Between a microphone's rubber shock loop and the tilting joint at the end of a boom sits this part. The datum is the tilt axis; the loop lies above it. Sizes in mm.

- Joint: a fork with a 7.7 gap, an M4 cross screw and two rubber washers, 17 across and 1 thick, each to be squeezed by 0.15. The fork's ends are rounded to radius 10.5 about the axis; its root lies 12 from the axis. Behind the root is a round stem, 21 across, with a collar that begins 17 from the axis, is 23.5 across at 18 and widens to 26 at 29.
- Loop: its flat underside, 34 long and 26 wide, rests 19 above the axis. Two M3 threads point down from it, 12.5 to each side of the axis. The screws are 6 long with 5.7 heads.
- Load: 5 N at 55 above the axis, from any side.
- It tilts about 200° in all, and its own shape may end the travel.
- Light, black, indoors. 200 a year.

A lug with a wide saddle on top would need a mould or a lot of milling. At 200 a year I sinter it from PA12 powder, lying on its side so that the lug bends within the layers.

The lug is 6 mm thick: with two washers squeezed to 0.85 mm it fills the 7.7 mm gap. Its end has a radius of 9.5 mm, so it turns clear of the fork's root. Sideways, 5 N acts 46.5 mm above the washers' edge. On a section 19 mm by 6 mm that is 233 / 114 = 2 MPa.

The saddle is 39 mm by 26 mm, to carry the loop's whole underside, with about 2.5 mm to spare at each end. It is 6 mm deep over the lug and thins to 1.5 mm at its ends. Its belly starts at 13 mm, clear of the fork, and meets it only at the ends of the tilt. Pockets of 6.2 mm seat the screw heads and leave 2.5 mm under them.

The part in OpenSCAD (millimetres):

```openscad
// Mount foot.

$fn = 96;

CLEAR = 3.4;  // clearance holes
TILT_HOLE = 4.3;
LUG_R = 9.5;
LUG_T = 6;
SADDLE_L = 39;
SADDLE_BELLY = 13;
SADDLE_LIP = 1.5;
// screw seats
SADDLE_Z = 16.5;
SADDLE_T = 2.5;
SADDLE_W = 26;
SADDLE_SINK = 6.2;
PLATE_SCREW_AT = 12.5;

top = SADDLE_Z + SADDLE_T;
eps = 0.01;

// A round length about the z axis.
module barrel(d, z0, z1) {
    translate([0, 0, z0])
        cylinder(d = d, h = z1 - z0);
}

// An outline's corners, from those of its right half.
function both_halves(half) = concat(
    half,
    [for (i = [len(half) - 1 : -1 : 0]) [-half[i][0], half[i][1]]]
);

module lug() {
    rotate([90, 0, 0])
        linear_extrude(LUG_T, center = true)
            difference() {
                union() {
                    circle(LUG_R);
                    translate([-LUG_R, 0])
                        square([2 * LUG_R, SADDLE_BELLY + eps]);
                }
                circle(d = TILT_HOLE);
            }
}

module saddle() {
    rotate([90, 0, 0])
        linear_extrude(SADDLE_W, center = true)
            polygon(both_halves([
                [LUG_R, SADDLE_BELLY],
                [SADDLE_L / 2, top - SADDLE_LIP],
                [SADDLE_L / 2, top]
            ]));
}

difference() {
    union() {
        lug();
        saddle();
    }
    for (x = [-PLATE_SCREW_AT, PLATE_SCREW_AT])
        translate([x, 0, 0]) {
            barrel(CLEAR, SADDLE_Z - eps, top + eps);
            barrel(SADDLE_SINK, SADDLE_BELLY, SADDLE_Z);
        }
}
```
